We need 100,000 rings a year to centre a servo motor in its machine and to hold the oil seal and front bearing true to that centre, within 0.04 mm. Measured rearward from the mounting face, the machine's 30 H7 recess reaches to −3 mm, the seal (20 mm outside) lies from −2 to 2, a circlip on the shaft sweeps a radius of 8 mm from 2.4 to 3.4, and the bearing (22 mm outside) lies from 3.4 to 9.4 with a 1 mm DIN 472 circlip behind it. The ring is carried by an aluminium bracket with a 26 mm bore from 0 to 10.5, entered from the front, and must end short of the windings' resin, which begins behind it at 12.1; it takes 140 N radially and 59 N of thrust either way, runs up to 60 K above room temperature and meets gear oil.

Run-out decides the method: pilot, press seat and bearing seat are turned in one chucking, from free-cutting steel tube, then zinc-plated. Steel grows with the bearing, where an aluminium seat would loosen.

The 30 mm pilot is 2.5 mm high, and its rear shoulder stops the ring on the bracket's face. Behind it, the 26.05 mm seat is 0.05 mm tight. Heating by 60 K costs 26 × 11×10⁻⁶ × 60 = 0.017 mm of that, so the fit still grips; it alone resists outward thrust.

Between seal and bearing stands a 1.4 mm web. Its 18.6 mm bore clears the shaft's circlip and leaves a 1.7 mm shoulder for the bearing.

The bearing seat is turned to 22.02 mm because pressing closes it. A 23 mm groove, 1.1 mm wide, takes the circlip and still leaves 1.5 mm of wall.

The model, in CadQuery:

```python
"""Pilot ring. Pilot, seal seat and front bearing seat in one steel sleeve. The bearing's seat closes to size when the sleeve is pressed in."""

import cadquery as cq

PILOT_D, PILOT_H, PILOT_CHAMFER = 30, 2.5, 0.4
LEAD_IN = 0.3
FRONT_BEARING = (10, 22, 6)
FRONT_BEARING_Z = 3.4
SLIDING = 0.02
CLIP_GROOVE_W = 1.1
RING_GROOVE_D = 23
SEAL, SEAL_Z = (10, 20, 4), -2  # ISO 6194 lip seal
RING_D, RING_L, RING_PRESS, RING_WEB_D = 26, 11.5, 0.05, 18.6


def section(*points):
    """Half the section of a round body, from (diameter, z) points."""
    return cq.Workplane("XZ").polyline([(d / 2, z) for d, z in points]).close()


seat, seal, bearing, face = RING_D + RING_PRESS, SEAL[1], FRONT_BEARING[1] + SLIDING, -PILOT_H
web, groove, c = SEAL_Z + SEAL[2], FRONT_BEARING_Z + FRONT_BEARING[2], PILOT_CHAMFER
ring = section((seal + 2 * c, face), (PILOT_D - 2 * c, face), (PILOT_D, face + c), (PILOT_D, 0), (seat, 0),
               (seat, RING_L - 1), (seat - 2 * LEAD_IN, RING_L), (bearing + 2 * LEAD_IN, RING_L), (bearing, RING_L - LEAD_IN),
               (bearing, FRONT_BEARING_Z), (RING_WEB_D, FRONT_BEARING_Z), (RING_WEB_D, web), (seal, web),
               (seal, face + c)).revolve(360, (0, 0, 0), (0, 1, 0))
ring = ring.cut(cq.Workplane("XY", origin=(0, 0, groove)).circle(RING_GROOVE_D / 2).extrude(CLIP_GROOVE_W))

result = ring
```
